A drone's folding arm turns about this fixed shaft, and the motor's wires, a 3 mm bundle, run through it. Measured from the face of the flange on which it pulls (11.2 mm across, with a 7.7 mm hole), it must stand fast in a hardened cam's 5.6 mm H6 bore from 0.4 to 3.6 mm, pass through a follower and spring with 5.8 and 5.9 mm bores, carry the arm's sleeve in a 5.5 mm H6 bearing from 14.1 to 15.1 mm, and hold for good a washer of 4.5 mm bore and 0.4 thickness that starts at 15.1. The sleeve pushes outward on the washer with up to 57 N, and a knock puts 128 N sideways on the bearing; 500,000 are needed a year for outdoor use.

The washer has to go on last and stay on, so the tail is riveted over it. That calls for a ductile steel: stainless 304, headed from wire, then drilled and turned. The steps fall from head to tail, so every neighbour slides on from one end.

- **Seat:** 5.62 mm, +0.02, which is 0.012 to 0.04 mm tight in the cam. A short cone leads it in.
- **Journal:** 5.48 mm, for 0.02 to 0.04 mm of running clearance.
- **Tail:** 4.5 mm once riveted, leaving a shoulder 0.49 mm wide for the washer. The riveted rim is 5.4 mm across. Before that the tail is turned to 4.45 mm, so that the washer slides on, and stands 0.65 mm out of it to give the rim its metal.
- **Bore:** 4 mm for the first 2.5 mm, then 3.5, which leaves the tail a 0.5 mm wall. The mouth is chamfered and the far edge rounded for the wires.

The knock bends the tube at the cam's face: 128 N × 11 mm / 13.5 mm³ = 104 MPa. The head is 1.2 mm thick, with a 0.2 mm radius under it.

The model, in FreeCAD:

```python
"""Shaft, drawn with its tail riveted.

Z runs from the head's outer face toward the tail. The flange's face, from which the brief measures, is at Z = HEAD_T.
"""

import math

import FreeCAD as App
import Part
from FreeCAD import Vector

JOURNAL_PLAY = 0.02
LEAD_IN = 0.3
FLANGE_T = 2.8
FLAT_BLEND = 2
HUB_H = 0.8
SPIGOT_H = 0.4
POCKET_FLOOR = 1.5
HEAD_D, HEAD_AF, HEAD_T, HEAD_EDGE = 10.4, 9, 1.2, 0.2
MOUTH_D, MOUTH_ANGLE, THROAT_D = 5.1, 90, 4
THROAT_L, DRILL_POINT, WIRE_BORE = 2.5, 118, 3.5
SEAT_BORE, SEAT_GRIP, BEARING_D, TAIL_D, HEAD_ROOT = 5.6, 0.02, 5.5, 4.5, 0.2
SEAT_D, SHAFT_D = SEAT_BORE + SEAT_GRIP, BEARING_D - JOURNAL_PLAY
WASHER_T = 0.4
RIVET_D, RIVET_H, RIVET_EDGE = 5.4, 0.3, 0.2
CAM_T = 1.3
SLEEVE_REACH = 10.4
BOSS_H = 0.7
FLANGE_H = FLANGE_T + SPIGOT_H
FLANGE_AT = HEAD_T + HUB_H
CAM_AT = FLANGE_AT + POCKET_FLOOR
TRACK_AT = CAM_AT + CAM_T
SLEEVE_AT = FLANGE_AT + FLANGE_H + SLEEVE_REACH
SHOULDER_AT = SLEEVE_AT + BOSS_H


def double_d(d, across_flats):
    y = across_flats / 2
    x = math.sqrt((d / 2) ** 2 - y**2)
    outline = [
        Part.LineSegment(Vector(-x, -y, 0), Vector(x, -y, 0)),
        Part.Arc(Vector(x, -y, 0), Vector(d / 2, 0, 0), Vector(x, y, 0)),
        Part.LineSegment(Vector(x, y, 0), Vector(-x, y, 0)),
        Part.Arc(Vector(-x, y, 0), Vector(-d / 2, 0, 0), Vector(-x, -y, 0)),
    ]
    return Part.Face(Part.Wire([curve.toShape() for curve in outline]))


shaft = double_d(HEAD_D, HEAD_AF).extrude(Vector(0, 0, HEAD_T))
corners = [e for e in shaft.Edges if abs(e.tangentAt(e.FirstParameter).z) > 0.99]
shaft = shaft.makeFillet(FLAT_BLEND, corners)
rims = [e for f in shaft.Faces if abs(f.normalAt(0, 0).z) > 0.99 for e in f.Edges]
shaft = shaft.makeFillet(HEAD_EDGE, rims)

# Seat that is pressed into the cam, its lead-in, and the journal
shaft = shaft.fuse(Part.makeCylinder(SEAT_D / 2, TRACK_AT - HEAD_T, Vector(0, 0, HEAD_T)))
root = [
    e
    for e in shaft.Edges
    if isinstance(e.Curve, Part.Circle)
    and abs(e.Curve.Radius - SEAT_D / 2) < 1e-4
    and abs(e.Curve.Center.z - HEAD_T) < 1e-4
]
shaft = shaft.makeFillet(HEAD_ROOT, root)
shaft = shaft.fuse(Part.makeCone(SEAT_D / 2, SHAFT_D / 2, LEAD_IN, Vector(0, 0, TRACK_AT)))
shaft = shaft.fuse(
    Part.makeCylinder(SHAFT_D / 2, SHOULDER_AT - TRACK_AT - LEAD_IN, Vector(0, 0, TRACK_AT + LEAD_IN))
)

# The round tail is rolled over the thrust washer, which lies on a full shoulder
shaft = shaft.fuse(Part.makeCylinder(TAIL_D / 2, WASHER_T, Vector(0, 0, SHOULDER_AT)))
shaft = shaft.fuse(Part.makeCylinder(RIVET_D / 2, RIVET_H, Vector(0, 0, SHOULDER_AT + WASHER_T)))

# Passage for the motor's wires
mouth_h = MOUTH_D / 2 / math.tan(math.radians(MOUTH_ANGLE / 2))
point_h = THROAT_D / 2 / math.tan(math.radians(DRILL_POINT / 2))
shaft = shaft.cut(Part.makeCylinder(WIRE_BORE / 2, SHOULDER_AT + WASHER_T + RIVET_H))
shaft = shaft.cut(Part.makeCone(THROAT_D / 2, 0, point_h, Vector(0, 0, THROAT_L)))
shaft = shaft.cut(Part.makeCylinder(THROAT_D / 2, THROAT_L))
shaft = shaft.cut(Part.makeCone(MOUTH_D / 2, 0, mouth_h))

tail_face = max(shaft.Faces, key=lambda f: f.CenterOfMass.z)
shaft = shaft.makeFillet(RIVET_EDGE, tail_face.Edges)

result = shaft
Part.show(result)
```
